An indoor drone of 362 g, loaded, will bump into walls at 1 m/s. Each side needs a bumper round its two rotor ducts.

1. The ducts' axes are 81.7 mm apart. Their walls are 70.4 mm in diameter, between flanges of 79.8 mm that stand 17 mm apart, and 14 mm at their screw pads.
2. It must stop the drone before a flange touches the wall.
3. It goes on without tools or glue, before the ducts are joined, and must not turn or slip.
4. Towards the drone's centre line, 47.3 mm from the ducts' axes, a capacitor 8 mm wide lies between the left and right bumpers. At the front, the camera's two cheeks, 24.8 mm across, come within 39.5 mm of the ducts' axes at mid-height.
5. It should weigh only a few grams.
6. The need is 6,000 a year.

The energy is 0.5 x 0.362 x 1² = 0.181 J. I let the outer lobes reach a radius of 45.3 mm, 5.4 mm outside the flanges, so the mean stopping force is about 34 N. Light EVA foam suits this, and it can stretch: to go on, each ring must pass a flange 16 % larger than its bore.

The bores are 69 mm, 2 % under the duct walls, so the foam grips by itself. It is 16 mm high, so the screw pads press into it and help to keep it from turning.

Towards the centre line a knock cannot come, so the ring thins to a radius of 40.5 mm. That leaves 13.6 mm between the two bumpers for the capacitor. The camera's cheeks press about 1 mm into the foam, which gives way. A gap is cut between the rings on the outer side, which saves foam.

Routing from sheet needs no mould. The outer edges are rounded to 1 mm.

CAD program (build123d, mm):

```python
"""Bumper."""

import math
from build123d import *

WHEELBASE, DIAGONAL_ANGLE = 125, 40.8
ROTOR_X = WHEELBASE / 2 * math.cos(math.radians(DIAGONAL_ANGLE))
ROTOR_Y = WHEELBASE / 2 * math.sin(math.radians(DIAGONAL_ANGLE))
WALL_R = 35.2
FOAM_H, FOAM_R, FOAM_SPINE_R, FOAM_EDGE_R = 16, 45.3, 40.5, 1
FOAM_BORE_R = WALL_R - 0.7  # 2% under the duct's wall, so that the foam grips it
FOAM_WAIST_R, FOAM_VALLEY_R, FOAM_BLEND = 16, 7, 10
FOAM_THICK_TO, FOAM_THIN_FROM = 118, 131  # degrees round the duct from outboard
FOAM_GAP_R, FOAM_GAP_X = 40.5, (52, 70.5)
FOAM_GAP_CORNER = 1.1  # a cutter's round in place of a sharp point


def both_ends(*points):
    return [(x, end * y) for x, y in points for end in (1, -1)]


def bumper_outline():
    centre = (0, ROTOR_Y)
    waist = math.degrees(math.asin(ROTOR_Y / (FOAM_R + FOAM_WAIST_R)))
    valley = math.degrees(math.asin(ROTOR_Y / (FOAM_SPINE_R + FOAM_VALLEY_R)))
    with BuildSketch(mode=Mode.PRIVATE) as face:
        with BuildLine():
            lobe = CenterArc(centre, FOAM_R, -waist, waist + FOAM_THICK_TO)
            spine = CenterArc(centre, FOAM_SPINE_R, FOAM_THIN_FROM, 180 + valley - FOAM_THIN_FROM)
            Line(lobe @ 1, spine @ 0)
            mirror(about=Plane.XZ)
            TangentArc(lobe @ 0, ((lobe @ 0).X, -(lobe @ 0).Y), tangent=-(lobe % 0))
            TangentArc(spine @ 1, ((spine @ 1).X, -(spine @ 1).Y), tangent=spine % 1)
        make_face()
        fillet([v for v in face.vertices() if abs(v.Y) > ROTOR_Y], FOAM_BLEND)
        with Locations(*both_ends(centre)):
            Circle(FOAM_BORE_R, mode=Mode.SUBTRACT)
        with BuildSketch(mode=Mode.SUBTRACT) as gap:
            with Locations((FOAM_GAP_X[0] - ROTOR_X, 0)):
                Rectangle(FOAM_GAP_X[1] - FOAM_GAP_X[0], ROTOR_Y, align=(Align.MIN, Align.CENTER))
            with Locations(*both_ends(centre)):
                Circle(FOAM_GAP_R, mode=Mode.SUBTRACT)
            offset(amount=-FOAM_GAP_CORNER)
            offset(amount=FOAM_GAP_CORNER)
    return face.sketch


with BuildPart() as bumper:
    extrude(bumper_outline(), FOAM_H, dir=(0, 0, 1))
    fillet([edge for face in bumper.faces().filter_by(Plane.XY) for edge in face.outer_wire().edges()], FOAM_EDGE_R)

result = bumper.part
```
